In a small press a ball nut drives the slide from behind. This part carries the nut out from a vertical steel bracket on the slide. All sizes are from the screw's axis.

- The bracket's rear face lies 112.9 mm in front and is 195 mm wide. Two 12.7 mm ribs stand on top of this part, 48 mm left and right.
- Ball nut: 40 mm body hanging down, 62 mm flange on top, six M6 screws on a 51 mm circle, three on the left and three on the right, 45° apart. It must be able to shift 0.3 mm sideways, as far as its screw holes allow, to find the screw before it is tightened.
- A 25.4 mm stop rod stands on top, 52 mm behind, held by an M8 screw from below.
- Four buffers with M6 studs, 10 mm long, hang below on a 66 mm circle.
- Force: 2.5 kN in use, 7.8 kN at most, up or down.
- Yearly need: 6.

The nut hangs on a lever of 112.9 mm, so the plate should be widest where it meets the bracket. I laser cut a tapered plate from 19 mm S235: 179 mm wide at the root, 100 mm at the nose before its corners are rounded. It is welded to the bracket. At 7.8 kN the root would see 7,800 × 112.9 / (179 × 19.05² / 6) = 81 MPa even without the ribs, which are there for stiffness.

The hole is 41 mm for the 40 mm nut body, which leaves 0.5 mm all round, more than the 0.3 mm of shift needs. Welding tilts the plate a little, so a 66 mm seat is faced square afterwards, 0.5 mm deep. The six M6 threads go right through; the buffers' threads are blind, from below. The nose ends 66 mm behind the axis, just past the stop rod.

CAD program (FreeCAD, mm):

```python
"""Nut plate."""

import math
import FreeCAD as App
import Part
from FreeCAD import Vector

UP = Vector(0, 0, 1)
DOWN = Vector(0, 0, -1)


def raised(points, z):
    return [Vector(x, y, z) for x, y in points]


def circle(d, angles):
    return [(d / 2 * math.cos(math.radians(a)), d / 2 * math.sin(math.radians(a))) for a in angles]


PITCH = {4: 0.7, 5: 0.8, 6: 1, 8: 1.25, 10: 1.5, 12: 1.75, 16: 2}
CORE = {4: 3.3, 5: 4.2, 6: 5, 8: 6.8, 10: 8.5, 12: 10.2, 16: 14}
CLEARANCE = {4: 4.5, 5: 5.5, 6: 6.6, 8: 9, 10: 11, 12: 13.5}
LEAD_IN = 0.4
PLATE = 19.05
PORTAL_Y = 230
COLUMN_D = 152.4
BLOCK_T = 42
PAD_T = 12.7
RAIL_SEAT = -COLUMN_D / 2 - PAD_T
NUT_D = 40
NUT_SCREWS = circle(51, (-45, 0, 45, 135, 180, 225))
SLIDE_BACK = PORTAL_Y + RAIL_SEAT - BLOCK_T
BRACKET_W = 195
BRACKET_T = 18  # its face against the slide plate is milled flat after welding
NUT_PLATE_NOSE = 66
NUT_PLATE_TIP = 100
NUT_WAY_D, NUT_SEAT_D, NUT_SEAT = NUT_D + 1, 66, 0.5  # the nut finds its place on the screw before it is tightened
NUT_PLATE_ROOT = SLIDE_BACK + BRACKET_T - PORTAL_Y
UP_STOP_Y = 52
BUFFER_STUD = 10
DOWN_STOPS = circle(66, (60, 120, 240, 300))  # the buffers here touch the screw's bearing housing below 11 mm before the nut would


def drilled(part, points, d, depth, way=UP):
    """Holes at these points, in a face that looks that way."""
    return part.cut([Part.makeCylinder(d / 2, depth, p, way * -1) for p in points])


def pointed(part, points, d, depth, way=UP):
    """A blind hole that ends in the drill's point."""
    part = drilled(part, points, d, depth, way)
    tip = d / 2 / math.tan(math.radians(59))
    return part.cut([Part.makeCone(d / 2, 0, tip, p - way * depth, way * -1) for p in points])


def mouth(part, points, d, size=LEAD_IN, way=UP):
    return part.cut([Part.makeCone(d / 2 + size, d / 2 - size, 2 * size, p, way * -1) for p in points])


def tapped(part, points, size, depth, way=UP):
    part = pointed(part, points, CORE[size], depth + 2 * PITCH[size], way)
    part = drilled(part, points, size, depth, way)
    return mouth(part, points, size, way=way)


def sized_through(part, points, d, depth):
    """Tapped or reamed right through."""
    part = drilled(part, points, d, depth)
    return mouth(part, points, d)


def top(z):
    return [Vector(0, 0, z)]


root = BRACKET_W / 2 - 8
plan = Part.makePolygon([
    Vector(-root, NUT_PLATE_ROOT, 0),
    Vector(root, NUT_PLATE_ROOT, 0),
    Vector(NUT_PLATE_TIP / 2, NUT_PLATE_NOSE, 0),
    Vector(-NUT_PLATE_TIP / 2, NUT_PLATE_NOSE, 0),
    Vector(-root, NUT_PLATE_ROOT, 0),
])
plate = Part.Face(plan).extrude(Vector(0, 0, -PLATE))
nose_corners = [e for e in plate.Edges if e.BoundBox.ZLength > PLATE / 2 and e.CenterOfMass.y > 0]
plate = plate.makeFillet(35, nose_corners)
plate = drilled(plate, top(0), NUT_WAY_D, PLATE)
plate = drilled(plate, top(0), NUT_SEAT_D, NUT_SEAT)
plate = mouth(plate, top(-NUT_SEAT), NUT_WAY_D, 0.5)
plate = sized_through(plate, raised(NUT_SCREWS, -NUT_SEAT), 6, PLATE)
plate = drilled(plate, [Vector(0, UP_STOP_Y, 0)], CLEARANCE[8], PLATE)
plate = tapped(plate, raised(DOWN_STOPS, -PLATE), 6, BUFFER_STUD + 2, DOWN)

result = plate.removeSplitter()
Part.show(result)
```
